Our leg lever has a 25.4 mm painted steel peg for one-inch weight plates. Users also own plates with 50.5 mm bores, so we want a sleeve that fills the difference.

Measure from the face of the steel stop disc, 64 mm in diameter, at the peg's root. The peg, with its end plug, projects 197 mm. It has a 6 mm hole in its underside, 170 from the disc, for locking the sleeve. The sleeve must not turn or come off in use, yet the owner must be able to remove it with a hex key. Nothing may stand proud where plates slide on. A spring clip will grip the outside anywhere along its length.

The sleeve carries 45 kg of plates. The peg points forward and 15° up at rest, and swings past vertical, so the plates also lean on the root end. Indoors; one per bench, 20,000 a year.

Filling 12 mm all round with solid plastic would be slow to mould and would sink, so this is a hollow PP moulding: an outer tube on six inner ribs.

The outside is 49.5 mm, 0.5 mm a side under the plates' bore. The tool opens sideways, so the outside needs no draft along its length and the clip grips alike everywhere. Inside, the core needs draft, and the wall grows from 2 mm at the mouth to about 4 mm at the closed end. Only the ribs' crests stay parallel, on a 26 mm circle that slides over the painted peg.

At 205 mm long, the sleeve covers the peg and its plug. A 62 mm flange at the root stops the plates and is backed by the steel disc.

A boss 170 mm from the disc takes an M8 dog-point set screw, whose tip enters the peg's hole. The screw sinks just below the surface. A pocket beside it keeps the boss from becoming a thick lump.

The part in FreeCAD (millimetres):

```python
"""Adapter."""

import FreeCAD as App
import Part
from FreeCAD import Vector
from math import cos, radians, sin, tan

TUBE_HOLE = 26
DRAFT = 0.6
ADAPTER_D, ADAPTER_L, ADAPTER_FLANGE, ADAPTER_WALL = 49.5, 205, 62, 2.5  # for Olympic plates of 50.5 bore
LOCK_D = 8
LOCK_L = 16
LOCK_AT = 170
LOCK_BOSS = 14


def cone(d, height):
    """A moulded round with draft: d at z = 0, and narrower away from there."""
    far = d / 2 - height * tan(radians(DRAFT))
    return Part.makeCone(d / 2, far, height)


def adapter_room():
    """The adapter's hollow, between six ribs that slide on the peg."""
    depth = ADAPTER_L - ADAPTER_WALL
    room = cone(ADAPTER_D - 2 * ADAPTER_WALL + 1, depth)
    outline = Part.makePolygon([
        Vector(-0.45, 0, 0),
        Vector(0.45, 0, 0),
        Vector(1.6, 0, depth),
        Vector(-1.6, 0, depth),
        Vector(-0.45, 0, 0),
    ])
    rib = Part.Face(outline).extrude(Vector(0, -ADAPTER_D / 2, 0))
    rib = rib.cut(Part.makeCylinder(TUBE_HOLE / 2, depth))
    for i in range(6):
        room = room.cut(rib.rotated(Vector(0, 0, 0), Vector(0, 0, 1), 30 + 60 * i))

    # the set screw's boss runs on to the closed end
    x, r = -TUBE_HOLE / 2, LOCK_BOSS / 2
    top_left, left = Vector(x, -r, ADAPTER_L), Vector(x, -r, LOCK_AT)
    top_right, right = Vector(x, r, ADAPTER_L), Vector(x, r, LOCK_AT)
    outline = Part.Wire([
        Part.LineSegment(top_left, left).toShape(),
        Part.Arc(left, Vector(x, 0, LOCK_AT - r), right).toShape(),
        Part.LineSegment(right, top_right).toShape(),
        Part.LineSegment(top_right, top_left).toShape(),
    ])
    boss = Part.Face(outline).extrude(Vector(-ADAPTER_D / 2, 0, 0))
    return room.cut(boss)


def core_outline(x, grow):
    """The core's rounded rectangle at x, larger by grow all round."""
    r = 2 + grow
    middle = (LOCK_AT + ADAPTER_L) / 2 + 1.5
    dy = LOCK_D / 2 - 2
    dz = (ADAPTER_L - LOCK_AT - 11) / 2 - 2
    arcs = []
    for i, (y, z) in enumerate([(dy, dz), (-dy, dz), (-dy, -dz), (dy, -dz)]):
        centre = Vector(x, y, middle + z)
        angles = [radians(90 * i + a) for a in (0, 45, 90)]
        arcs.append(Part.Arc(*[centre + Vector(0, r * cos(a), r * sin(a)) for a in angles]))
    edges = []
    for i, arc in enumerate(arcs):
        following = arcs[(i + 1) % 4]
        edges.append(arc.toShape())
        edges.append(Part.LineSegment(arc.EndPoint, following.StartPoint).toShape())
    return Part.Wire(edges)


lock_hole = LOCK_D

adapter = Part.makeCylinder(ADAPTER_D / 2, ADAPTER_L)
top_edges = [e for e in adapter.Edges if e.BoundBox.ZMin > ADAPTER_L - 1]
adapter = adapter.makeFillet(ADAPTER_WALL, top_edges)
flange = Part.makeCylinder(ADAPTER_FLANGE / 2, ADAPTER_WALL)
flange_cone = Part.makeCone(ADAPTER_FLANGE / 2, ADAPTER_D / 2, 1.5, Vector(0, 0, ADAPTER_WALL))
adapter = adapter.fuse(flange).fuse(flange_cone).removeSplitter().cut(adapter_room())

# cored out, to keep the wall even
core_x = -TUBE_HOLE / 2 - ADAPTER_WALL
core_l = ADAPTER_D / 2
core = Part.makeLoft(
    [core_outline(core_x, 0), core_outline(core_x - core_l, core_l * tan(radians(1)))],
    True,
    True,
)
# starts well outside the wall and ends LOCK_L deep
lock = Part.makeCylinder(
    lock_hole / 2, 2 * LOCK_L, Vector(-ADAPTER_D / 2 - LOCK_L, 0, LOCK_AT), Vector(1, 0, 0)
)

result = adapter.cut(core).cut(lock).removeSplitter()
Part.show(result)
```
